One worm gearmotor drives both sides of a solar cleaner through this part. From its middle, the gearmotor's hollow output covers ±31 mm with a 15 mm bore and a 5 mm keyway; on each side a 6002 bearing (15 mm bore) lies from 158 to 167 mm and, after a 1 mm shim, a bevel pinion with a 15 mm bore and the same keyway from 168 to 187 mm. The 2.9 kg gearmotor hangs on it and gives up to 28 N m at its peak, the output has to slide on over one end, and 300 are needed a year.

The hollow output must pass over a bearing seat and a pinion seat to reach the middle. So the whole bar has one diameter, 14.98 mm, with no shoulder. That also lets it be ground centreless, before its keyseats are milled, since their gaps would spoil its roundness as it turns between the wheels. The bearings' inner rings are held with retaining compound, since a press fit would block the output's way.

C45 is strong enough. Taking only the 12 mm left under a 3 mm keyseat as a round core, 28 N m gives 82 MPa of shear. The gearmotor's weight bends the bar by about 0.04 mm between its bearings, too little to disturb the gears.

At 374 mm it ends flush with the pinions' front faces. A 32 mm key in the middle passes the full torque, and a 14 mm key under each pinion passes its share. Thin zinc plating, 5 µm, keeps rust off and the fits close.

The model, in CadQuery:

```python
"""Cross shaft."""

import cadquery as cq

LEAD_IN = 0.5
SHAFT_D = 15
SHAFT_PLAY = 0.02
RUNNER_X = 210
KEYS = {SHAFT_D: (5, 5, 3, 2.3)}  # DIN 6885: width, height, depth in the shaft, depth in the hub
SHORT_KEY = 14
LONG_KEY = 32
PINION_FRONT = 23  # front face from the apex
CROSS_HALF = RUNNER_X - PINION_FRONT
CROSS_KEYS = ((10 - CROSS_HALF, SHORT_KEY), (0, LONG_KEY), (CROSS_HALF - 10, SHORT_KEY))


def keyseat(d, z, length):
    """The seat of a DIN 6885 A key, on the +x side of a shaft along Z."""
    width, _, depth, _ = KEYS[d]
    return (
        cq.Workplane("YZ", origin=(d / 2 - depth, 0, z))
        .slot2D(length + 0.2, width, 90)
        .extrude(d)
    )


RUN_D = SHAFT_D - SHAFT_PLAY

bar = (
    cq.Workplane("XY")
    .cylinder(2 * CROSS_HALF, RUN_D / 2)
    .edges("%CIRCLE")
    .chamfer(LEAD_IN)
)
for z, length in CROSS_KEYS:
    bar = bar.cut(keyseat(SHAFT_D, z, length))

result = bar
```
